A gripper hangs from a vertical swivel shaft. This flange is the face that it is screwed to, and it also carries the swivel's brake.

Datum: the shaft's axis and the gripper's mounting face.

- Shaft: a shoulder of 105 mm, then a spigot of 89.9 mm, 25 long. Its last 5 mm must stand out below to centre the gripper.
- Gripper: a flange 215 mm across with eight M12 screws on a 188 mm circle, put in from below. They reach 20 mm past the mounting face.
- Brake: a cylinder 76 mm square on the shaft's side, 108 mm off the axis and in line with one of the eight screws. Its M8 threads are on a 56 mm square. It presses upward with 2.2 kN.

Gripper and pipe weigh 6.5 kN and, when tilted, add 2 kN m. Thirty a year; indoors.

Weight and tilt together pull the worst M12 screw with 0.8 + 4 x 2,000 / (8 x 188) = 6.1 kN. The screw sits 41 mm outside the shaft's shoulder, so the flange bends there. At 20 mm thick it sees about 92 MPa. The brake bears down on it with 2.2 kN, 55 mm outside the shoulder. Even on the same eighth of the flange as the worst screw, that makes 137 MPa, well under the 345 MPa at which S355 of this thickness yields. The thickness also gives the gripper's screws enough thread and leaves the spigot 5 mm proud.

The gripper's screws come from below, so the eight holes are tapped M12. One of them lies under the brake, where a nut would have no room. A screw that reaches 20 mm would end flush with the face that the brake sits on, with nothing left for tolerances: a screw slightly too long, or a plate slightly too thin, and it pushes against the brake instead of clamping. The gripper's designer is therefore asked for M12 x 35 screws instead of M12 x 40. They end 5 mm short of the brake, and 15 mm of thread still holds them. All eight should be of that length, so that a long one can't end up under the brake.

The outline is a 215 mm disc with an 80 mm square lobe for the brake. The brake's four screws are countersunk from the mounting face, because the gripper's flange has to lie flat over some of them.

A hole of 90.2 mm slips over the spigot and is welded to the shaft. S355 plate is laser-cut, then drilled and tapped.

The model, in CadQuery:

```python
"""Swivel flange, drawn upside down: z = 0 is the brake's side, and the top, at z = 20, is the face that the gripper is screwed to. The lobe carries the swivel's brake."""

import cadquery as cq

CLEAR = {5: 5.5, 6: 6.6, 8: 9, 10: 11, 12: 13.5, 16: 17.5, 20: 22}
SUNK = 2.24  # a countersink over its screw's diameter
TOOL_FLANGE_D, TOOL_PCD, TOOL_SCREWS, TOOL_FLANGE_T = 215, 188, 8, 20
SWIVEL_SPIGOT = 90
SWIVEL_BRAKE_W = 76
BRAKE_PITCH = 56
SWIVEL_BRAKE_R = 108

lobe = (
    cq.Workplane("XY")
    .center(SWIVEL_BRAKE_R, 0)
    .rect(SWIVEL_BRAKE_W + 4, SWIVEL_BRAKE_W + 4)
    .extrude(TOOL_FLANGE_T)
    .edges("|Z")
    .fillet(10)
)

result = (
    cq.Workplane("XY")
    .circle(TOOL_FLANGE_D / 2)
    .extrude(TOOL_FLANGE_T)
    .union(lobe)
    .faces(">Z")
    .workplane(origin=(0, 0, TOOL_FLANGE_T))
    .hole(SWIVEL_SPIGOT + 0.2)
    .polarArray(TOOL_PCD / 2, 0, 360, TOOL_SCREWS)
    .hole(12)
    .center(SWIVEL_BRAKE_R, 0)
    .rarray(BRAKE_PITCH, BRAKE_PITCH, 2, 2)
    .cskHole(CLEAR[8], SUNK * 8, 90)
)
```
